Enamelled wire, 1.55 mm thick, is wound tight on the 18 teeth of a steel core and must be kept off the steel at 94 V and up to 185 °C in engine oil. Measured from the crank axis, the core's ring ends at R47.2 and the backs of its 19 mm wide shoes lie at R73.0; the teeth are 4.2 mm wide and 26 mm high, with R0.4 edges. Each coil needs 24 mm of radial length. On the rotor side, four screw heads of 7.9 mm sit on an 84.5 mm circle, and the lowest wires between coils reach 2.4 mm off the steel. The other face seats on a 92 mm boss. The rotor turns at R75.75. The yearly need is 100,000.

PPS with 40% glass withstands hot oil at 185 °C and flows into thin walls. I mould it straight over the core, so nothing has to be fitted by hand and no gap is left behind the wire.

The mould parts at half the stack. With 0.5° of draft each way, the wall on a tooth's flanks grows from 0.8 mm at the ends to 0.9 mm in the middle. Corners are rounded to 1.2 mm for the wire, and small coves strengthen the joints with rim and cheeks.

The inner rim starts at R46.6, 0.4 mm outside the screw heads and 0.6 mm outside the boss's seat. It stands 3 mm high on the rotor side, above the lowest wires, and 1.4 mm on the other. The cheeks behind the shoes rise 2.4 mm in the middle and slope to 1 mm at the ends. They end 0.3 mm inside the shoes' faces, clear of the rotor.

The model, in FreeCAD:

```python
"""Core insulation."""

import FreeCAD as App
import Part
from FreeCAD import Vector
from math import hypot, radians, tan

POLES = 18
PITCH = 360 / POLES
OUTER_R, RING_R = 75, 47.2
STACK = 26
TOOTH_W, EDGE_R = 4.2, 0.4
SHOE_W = 19
LINER = 0.8
DRAFT = 0.5
SWELL = STACK / 2 * tan(radians(DRAFT))
RIM_R, RIM_TOP, RIM_UNDER = 46.6, 1.4, 3  # the rim clears No. 10 socket heads (ASME B18.3) by 0.4
CHEEK_H, CHEEK_W, EAVES_H = 2.4, 10, 1
CORNER_R, COVE_R = EDGE_R + LINER, 0.45
TURN_PITCH = 1.6
LAYER_TURNS = 15
EYE_W = TOOTH_W + 2 * (LINER + SWELL)
COIL_FROM = RING_R + LINER + SWELL
COIL_TO = COIL_FROM + LAYER_TURNS * TURN_PITCH
SHOE_BACK = COIL_TO + LINER + SWELL
AXIS = Vector(0, 0, 1)


def polygon(points):
    return Part.Face(Part.makePolygon(points + points[:1]))


def at_poles(shape):
    return [shape.rotated(Vector(), AXIS, (k + 0.5) * PITCH) for k in range(POLES)]


def punched_stack():
    # The seam of the ring lies inside a tooth
    ring = Part.makeCylinder(RING_R, STACK).rotated(Vector(), AXIS, PITCH / 2)
    shoe = Part.makeBox(4, SHOE_W, STACK, Vector(SHOE_BACK, -SHOE_W / 2, 0))
    # Teeth, whose outer sheets are coined round where the insulation wraps them
    tooth = Part.makeBox(SHOE_BACK - RING_R + 1, TOOTH_W, STACK, Vector(RING_R - 1, -TOOTH_W / 2, 0))
    tooth = tooth.makeFillet(EDGE_R, [e for e in tooth.Edges if e.BoundBox.XLength > 1])
    return ring.multiFuse(at_poles(tooth) + at_poles(shoe)).removeSplitter()


stack, half = punched_stack(), STACK / 2

# Liner round the tooth
start = RIM_R + 0.2
eye = EYE_W / 2
crown = eye - (half + LINER) * tan(radians(DRAFT))
liner = polygon([
    Vector(start, -eye, half),
    Vector(start, -crown, -LINER),
    Vector(start, crown, -LINER),
    Vector(start, eye, half),
    Vector(start, crown, STACK + LINER),
    Vector(start, -crown, STACK + LINER),
]).extrude(Vector(SHOE_BACK - start, 0, 0))
corners = [e for e in liner.Edges if e.BoundBox.XLength > 1 and abs(e.CenterOfMass.z - half) > 1]
liner = liner.makeFillet(CORNER_R, corners)

# Gabled cheek behind the shoe
top = STACK + CHEEK_H
lean = COIL_TO + (top - half) * tan(radians(DRAFT))
cheek = polygon([
    Vector(COIL_TO, -SHOE_W, half),
    Vector(lean, -SHOE_W, -CHEEK_H),
    Vector(OUTER_R, -SHOE_W, -CHEEK_H),
    Vector(OUTER_R, -SHOE_W, top),
    Vector(lean, -SHOE_W, top),
]).extrude(Vector(0, 2 * SHOE_W, 0))
gable = polygon([
    Vector(0, -SHOE_W / 2, -EAVES_H),
    Vector(0, -CHEEK_W / 2, -CHEEK_H),
    Vector(0, CHEEK_W / 2, -CHEEK_H),
    Vector(0, SHOE_W / 2, -EAVES_H),
    Vector(0, SHOE_W / 2, STACK + EAVES_H),
    Vector(0, CHEEK_W / 2, top),
    Vector(0, -CHEEK_W / 2, top),
    Vector(0, -SHOE_W / 2, STACK + EAVES_H),
]).extrude(Vector(OUTER_R, 0, 0))
# Turned so that its seam is away from the cheek
envelope = Part.makeCylinder(OUTER_R - 0.3, 4 * STACK, Vector(0, 0, -2 * STACK)).rotated(Vector(), AXIS, 180)
cheek = cheek.common(gable).common(envelope)

edge = COIL_FROM - 0.15
rim = polygon([
    Vector(RIM_R, 0, -RIM_UNDER),
    Vector(edge, 0, -RIM_UNDER),
    Vector(COIL_FROM, 0, half),
    Vector(edge, 0, STACK + RIM_TOP),
    Vector(RIM_R, 0, STACK + RIM_TOP),
]).revolve(Vector(), AXIS, 360)
insulation = rim.multiFuse(at_poles(liner) + at_poles(cheek))

# Coves where the liners meet rim and cheeks
liners = [f for f in insulation.Faces if COIL_FROM + 5 < hypot(f.CenterOfMass.x, f.CenterOfMass.y) < COIL_TO - 5]
insulation = insulation.makeFillet(COVE_R, [e for f in liners for e in f.Edges if e.Length < half + LINER])

result = insulation.cut(stack)
Part.show(result)
```
